- Front cover of a control box on a mobile conveyor, opened only with a tool.
- Box front: 300 × 280 outside. Datum: its centre.
- Eight M5 threaded standoffs, 4 proud of the front rim: at the corners (±141, ±131) and the middles of the sides.
- A foam gasket, 16 wide and 6 thick before pressing, follows the standoffs' line and is glued to the lid.
- A plug inlet's flange on one end wall comes within 16 of the rim's front face.
- An earth wire with an M5 ring tag reaches the lid's inside at 70 toward the inlet and 100 below centre.
- Protection: IP54, with splashing oil and water.
- Loads: gasket pressure, knocks, hands on the edges.
- The machine is made 100 times a year, with one lid each.

A flat cover would leave the gasket open to splashes, so the lid is a shallow tray. It is laser-cut from 2 mm 5052-H32, which folds without cracking, then powder-coated.

It measures 310 × 290 outside and leaves 3 mm round the box. The walls are 16 high and reach 10 behind the rim's front face. That shields the gasket and stays 6 mm short of the inlet's flange.

The walls meet corner to corner and are not welded. They lie outside the gasket, so the seams need not be tight.

Eight 5.5 mm holes match the standoffs, which stop the lid when the foam is pressed from 6 to 4 mm. Because paint insulates, a 5 mm hole takes a clinched earth stud, and its contact point is masked. Outer edges are broken by 0.3 mm for the hands.

CAD program (CadQuery, mm):

```python
"""Box lid.

The origin is the centre of its outer face. z points into the box and y up, so the inlet lies toward -x.
"""

import cadquery as cq

CLEAR = {4: 4.5, 5: 5.5, 6: 6.6, 8: 9, 10: 11, 16: 17.5}  # clearance holes
EDGE_BREAK = 0.3  # of sheet edges that a hand meets
STUD_D = 5  # clinch studs M5
BOX_W = 300
BOX_H = 280
BOX_T = 2
BOX_RIM = 18
LID_D = 16
LID_GAP = 3
LID_RELIEF = 1
LID_SEAM = 0.2
LID_STUD = (70, -100)
LID_SCREWS = (BOX_W - BOX_RIM, BOX_H - BOX_RIM)
LID_SPOTS = [(a * LID_SCREWS[0] / 2, b * LID_SCREWS[1] / 2) for a in (-1, 0, 1) for b in (-1, 0, 1) if a or b]


def channel(plane, span, deep):
    """The section of a sheet with two walls folded up."""
    wall = span / 2
    inside = BOX_T
    outside = inside + BOX_T
    return (
        cq.Workplane(plane)
        .moveTo(-wall, deep)
        .lineTo(-wall, outside)
        .tangentArcPoint((outside, -outside))
        .lineTo(wall - outside, 0)
        .tangentArcPoint((outside, outside))
        .lineTo(wall, deep)
        .lineTo(wall - BOX_T, deep)
        .lineTo(wall - BOX_T, outside)
        .tangentArcPoint((-inside, -inside))
        .lineTo(outside - wall, BOX_T)
        .tangentArcPoint((-inside, inside))
        .lineTo(BOX_T - wall, deep)
        .close()
    )


LID_W, LID_H = BOX_W + 2 * (LID_GAP + BOX_T), BOX_H + 2 * (LID_GAP + BOX_T)


def folded_pair(plane, span, along):
    """The floor with two opposite walls, which run on past the corner reliefs."""
    relief = 2 * BOX_T + LID_RELIEF
    middle = (span - BOX_T) / 2
    height = (relief + LID_D) / 2
    walls = (
        cq.Workplane(plane)
        .pushPoints([(-middle, height), (middle, height)])
        .rect(BOX_T, LID_D - relief)
        .extrude(along / 2 - BOX_T - LID_SEAM, both=True)
    )
    return channel(plane, span, LID_D).extrude(along / 2 - relief, both=True).union(walls)


def is_rim(edge):
    """Whether an edge bounds a broad side of the sheet, not its thickness or a bend line."""
    length = edge.Length()
    return abs(length - BOX_T) > 0.001 and (length < LID_D or edge.Center().z > LID_D / 2)


# A tray whose walls meet corner to corner, outside the gasket.
sheet = folded_pair("XZ", LID_W, LID_H).union(folded_pair("YZ", LID_H, LID_W))

result = (
    sheet.edges()
    .filter(is_rim)
    .chamfer(EDGE_BREAK)
    .copyWorkplane(cq.Workplane("XY", origin=(0, 0, BOX_T)))
    .pushPoints(LID_SPOTS)
    .hole(CLEAR[5])
    .pushPoints([(-LID_STUD[0], LID_STUD[1])])
    .hole(STUD_D)  # earth stud
)
```
